Holds 10 L of crop spray under a drone's frame. Datum: ground below the machine's centre; x across, y rearward, z up.

- Hung at (±56, ±155) from posts: 14 mm shoulders at z 482, then 8 mm spigots down to z 462. M5 bolts with 15 mm washers close from below.
- Above: hoop clamps down to z 486 at (±85, ±125). The frame's plate, at z 510, reaches y 184 to the rear.
- Legs at y ±125 leave x ±155 free. Aerials hang at x ±190, folded front arms beyond y -173.
- Filling from above, behind the plate, between folded arms that leave x ±55 free. Neck: HDPE, 49.8 mm pilot, 64 mm flange.
- Outlet at the lowest point, x 0, y 0: HDPE boss, 16.8 mm pilot, 24 mm across. The pump's top is at z 237.
- 200 N downward at full thrust. Chemicals, sunlight.
- 100 a year.

A closed, seamless vessel at 100 a year points to rotational moulding, whose mould is modest. HDPE resists crop chemicals, and the HDPE neck and boss can be spin-welded to it. Sunlight makes plain HDPE brittle, so all three need a UV-stabilised grade.

The body is 332 x 290 mm with a 3 mm wall. Its 75 mm corners give way to the legs and help the powder flow. The mould parts at z 467; below that the sides taper. The floor falls to a flat at z 332 in the centre, where a 17 mm hole takes the boss, so the liquid runs to it.

Ledges at front and rear are 20 mm thick, exactly the spigots' length. The bolts therefore tighten on the spigots and don't crush the plastic. The bolt holes are closed 10 mm tunnels, so they can't leak. A buttress supports the front ledge.

At the rear an 84 mm wide snout brings the 50 mm filler hole to y 220, clear of the plate. A 6 mm raised crown stiffens the top.

CAD program (CadQuery, mm):

```python
"""Tank."""

import math
import cadquery as cq

LOWER_Z = 510
TANK_W, TANK_L, TANK_CORNER, TANK_WALL = 332, 290, 75, 3
TANK_TOP, TANK_PARTING, TANK_SHOULDER, TANK_BLEND = 482, 467, 14, 3
SUMP = [(398, 5, 5, 70), (389, 8, 8, 68), (382, 16, 15, 66), (374, 34, 30, 62), (332, 136, 115, 26)]  # z, inset in x, inset in y, corner
FLANGE_W, FLANGE_Y, FLANGE_Z, FLANGE_CORNER, FLANGE_ROUND = 144, 170, 462, 16, 5
GUSSET_W, GUSSET_Y, GUSSET_KNEE, GUSSET_FOOT, GUSSET_ROUND = 56, 163, 446, 402, 6
SNOUT_W, FILLER_Y, SNOUT_TIP, SNOUT_FOOT, SNOUT_ROUND = 84, 220, 448, 404, 8
FILLER_HOLE = 50
CROWN_W, CROWN_L, CROWN_H, CROWN_CORNER = 220, 190, 6, 40  # stiffens the top
HANGER_X = 56
HANGER_Y = 155
HANGER_HOLE = 10
HANGER_L = LOWER_Z - TANK_TOP
OUTLET_HOLE = 17


def corners(x, y):
    return [(x, y), (-x, y), (-x, -y), (x, -y)]


def rounded(width, length, corner):
    """A rectangle with rounded corners."""
    return cq.Sketch().rect(width, length).vertices().fillet(corner).reset()


HANGERS = corners(HANGER_X, HANGER_Y)


def tank_hull(wall):
    """Shoulder, drafted sides and the sump."""
    rows = [(TANK_PARTING, 0, 0, TANK_CORNER), *SUMP]
    hull = (
        cq.Workplane(origin=(0, 0, TANK_PARTING))
        .placeSketch(rounded(TANK_W - 2 * wall, TANK_L - 2 * wall, TANK_CORNER - wall))
        .extrude(TANK_TOP - TANK_PARTING - wall)
        .faces(">Z")
        .edges()
        .fillet(TANK_SHOULDER - wall)
    )
    crown = (
        cq.Workplane(origin=(0, 0, TANK_TOP - wall))
        .placeSketch(rounded(CROWN_W - wall, CROWN_L - wall, CROWN_CORNER))
        .extrude(CROWN_H, taper=60)
    )
    sections = []
    for k, (z, x, y, corner) in enumerate(rows):
        above, below = rows[max(k - 1, 0)], rows[min(k + 1, len(rows) - 1)]
        lean = 0 if k < 2 else math.atan2(below[1] - above[1], above[0] - below[0])
        inward, up = wall * math.cos(lean), wall if k == len(rows) - 1 else wall * math.sin(lean)
        section = rounded(TANK_W - 2 * (x + inward), TANK_L - 2 * (y + inward), corner - inward)
        sections.append(section.faces().val().outerWire().moved(cq.Location((0, 0, z + up))))
    return (
        hull.union(crown)
        .union(cq.Workplane(obj=cq.Solid.makeLoft(sections[:2], True)))
        .union(cq.Workplane(obj=cq.Solid.makeLoft(sections[1:-1])))
        .union(cq.Workplane(obj=cq.Solid.makeLoft(sections[-2:], True)))
    )


def tank_flanges(wall):
    """The ledges at front and rear that the tank hangs by."""
    return (
        cq.Workplane(origin=(0, 0, FLANGE_Z + wall))
        .placeSketch(rounded(FLANGE_W - 2 * wall, 2 * (FLANGE_Y - wall), FLANGE_CORNER - wall))
        .extrude(TANK_TOP - FLANGE_Z - 2 * wall)
        .faces("|Z")
        .edges()
        .fillet(FLANGE_ROUND - wall)
    )


def tank_gusset(wall):
    """The buttress under the front ledge."""
    back, top = -TANK_L / 2 + 25, TANK_PARTING + 5
    side = (
        cq.Workplane("YZ")
        .polyline([(-GUSSET_Y, top), (-GUSSET_Y, GUSSET_KNEE), (-TANK_L / 2 + 10, GUSSET_FOOT), (back, GUSSET_FOOT), (back, top)])
        .close()
    )
    if wall:
        side = side.offset2D(-wall, "intersection")
    return (
        side.extrude(GUSSET_W / 2 - wall, both=True)
        .edges("|X")
        .edges("<Y")
        .edges("<Z")
        .fillet(12 - wall)
        .edges("not |X")
        .filter(lambda e: e.Center().y < -TANK_L / 2 and e.Center().z < TANK_PARTING)
        .fillet(GUSSET_ROUND - wall)
    )


def tank_snout(wall):
    """The filler's snout at the rear"""
    tip, root = FILLER_Y + SNOUT_W / 2, TANK_L / 2 - 20
    floor = cq.Plane((0, tip, SNOUT_TIP), (1, 0, 0), (0, SNOUT_FOOT - SNOUT_TIP, tip - root))
    below = cq.Workplane(floor).workplane(offset=wall).rect(2 * TANK_W, 2 * TANK_W).extrude(-TANK_W)
    return (
        cq.Workplane(origin=(0, (root + FILLER_Y) / 2, TANK_TOP - wall))
        .slot2D(FILLER_Y - root + SNOUT_W - 2 * wall, SNOUT_W - 2 * wall, 90)
        .extrude(SUMP[-1][0] - TANK_TOP)
        .cut(below)
        .edges("not |Z")
        .fillet(SNOUT_ROUND - wall)
    )


def blend(body, lump, radius):
    """Join a lump to the body and round the seam between them."""
    old = cq.Compound.makeCompound([*body.edges().vals(), *lump.edges().vals()])

    def is_seam(edge):
        return old.distance(cq.Vertex.makeVertex(*edge.positionAt(0.5).toTuple())) > 1e-3

    return body.union(lump).edges().filter(is_seam).fillet(radius)


def tank_body(wall=0):
    """The tank's outside, or with a wall the room in it."""
    body = tank_hull(wall)
    for lump in (tank_flanges, tank_gusset, tank_snout):
        body = blend(body, lump(wall), TANK_BLEND + wall)
    tunnels = (  # closed tunnels for the bolts
        cq.Workplane(origin=(0, 0, FLANGE_Z - 1))
        .pushPoints(HANGERS)
        .circle(HANGER_HOLE / 2 + wall)
        .extrude(HANGER_L)
    )
    return body.cut(tunnels)


outlet = cq.Workplane(origin=(0, 0, SUMP[-1][0])).circle(OUTLET_HOLE / 2).extrude(2 * TANK_WALL, both=True)
filler = cq.Workplane(origin=(0, FILLER_Y, TANK_TOP)).circle(FILLER_HOLE / 2).extrude(-2 * TANK_WALL)

result = tank_body().cut(tank_body(TANK_WALL)).cut(outlet).cut(filler)
```
